Under the steel lid plate of a refrigerated centrifuge, this part forms the chamber's ceiling, presses on the chamber's rubber seal and holds a 6 mm insulating pad against the plate. Taking the spindle axis and the plate's underside as datum, the seal's lip reaches 234 mm radius, stands 1 mm below the plate when free, and must be folded down by 1.5 mm, which takes about 30 N; M4 nuts sit in the plate at 165 mm radius, 90° apart, and its 32 mm sight hole is on the spindle axis. Buckets swing within 86.5 mm of axes that lie 130 mm out and 100 mm down, the chamber's mouth is 439 mm wide inside the seal, the face is cold, damp and wiped with 70% ethanol, and 3,000 are needed a year.

The seal needs a smooth, flat ring to close on, and the pad needs a tray. One ABS moulding with an even 2.5 mm wall gives both.

Its flat rim reaches 238 mm radius, 4 mm past the lip. It lies against the steel plate, so the plate takes the seal's push. The rim's thickness puts its face 2.5 mm below the plate, which folds the lip by the 1.5 mm asked.

The middle sits 6 mm lower, to house the pad. Its underside is 8.5 mm below the plate and clears the swinging buckets by 100 − 86.5 − 8.5 = 5 mm. Between middle and rim, a ring dips 25 mm into the chamber's mouth. It is hollow behind, because a solid ring would sink and warp.

Four bosses pass through the pad, so the screws clamp plastic to steel and do not crush foam. Their 5.5 mm holes give M4 screws room for the moulding's shrinkage. ABS may craze under ethanol; that is to be tested.

The model, in build123d:

```python
"""Lid disc, drawn about the spindle axis with z up; the plate's underside is at z = 313."""

from build123d import *

M5 = 5.5
DRAFT = 1
LID_Z = 313
DISC_R, DISC_T, RING_H, DISC_SCREW_R = 238, 2.5, 25, 165
LID_FOAM_T = 6
DISC_BOSS_D = 9
PORT_COLLAR_D = 38
DISC_Z = LID_Z - LID_FOAM_T - DISC_T
PORT_D = 32
CUT = Mode.SUBTRACT
DISC_HOLES = PolarLocations(DISC_SCREW_R, 4).locations


def rod(d, z0, z1, at=((0, 0),), mode=Mode.ADD):
    with Locations(*at), Locations((0, 0, (z0 + z1) / 2)):
        Cylinder(d / 2, z1 - z0, mode=mode)


def bore(d, z0, z1, at=((0, 0),)):
    rod(d, z0, z1, at, CUT)


def outline(*corners):
    """A face through corners (u, v) or (u, v, radius)."""
    with BuildSketch() as sketch:
        with BuildLine():
            Polyline([c[:2] for c in corners], close=True)
        make_face()
        for u, v, radius in (c for c in corners if len(c) == 3):
            fillet(sketch.vertices().sort_by_distance((u, v))[0], radius)
    return sketch.sketch


def turned(*corners):
    """A solid of revolution about z through corners (r, z) or (r, z, radius)."""
    with BuildPart() as solid:
        with BuildSketch(Plane.XZ):
            add(outline(*corners))
        revolve()
    return solid.part


def disc_face(lift):
    """The disc's underside, or the face lift above it, from the middle outward."""
    z = LID_Z - DISC_T + lift
    return [(PORT_D / 2, z - LID_FOAM_T), (180 + 0.4 * lift, z - LID_FOAM_T, 10 + lift), (206 + 0.4 * lift, z - RING_H, 4 - lift),
            (214 - 0.9 * lift, z - RING_H, 4 - lift), (217.5 - 0.9 * lift, z, 1.5 + lift), (DISC_R, z)]


with BuildPart() as disc:
    add(turned(*disc_face(0), *disc_face(DISC_T)[::-1]))
    with BuildSketch(Plane.XY.offset(LID_Z - LID_FOAM_T)):  # bosses through the foam
        Circle(PORT_COLLAR_D / 2)
        with Locations(DISC_HOLES):
            Circle(DISC_BOSS_D / 2)
    extrude(amount=LID_FOAM_T, taper=DRAFT)
    bore(PORT_D, DISC_Z, LID_Z)
    bore(M5, DISC_Z, LID_Z, DISC_HOLES)

result = disc.part
```
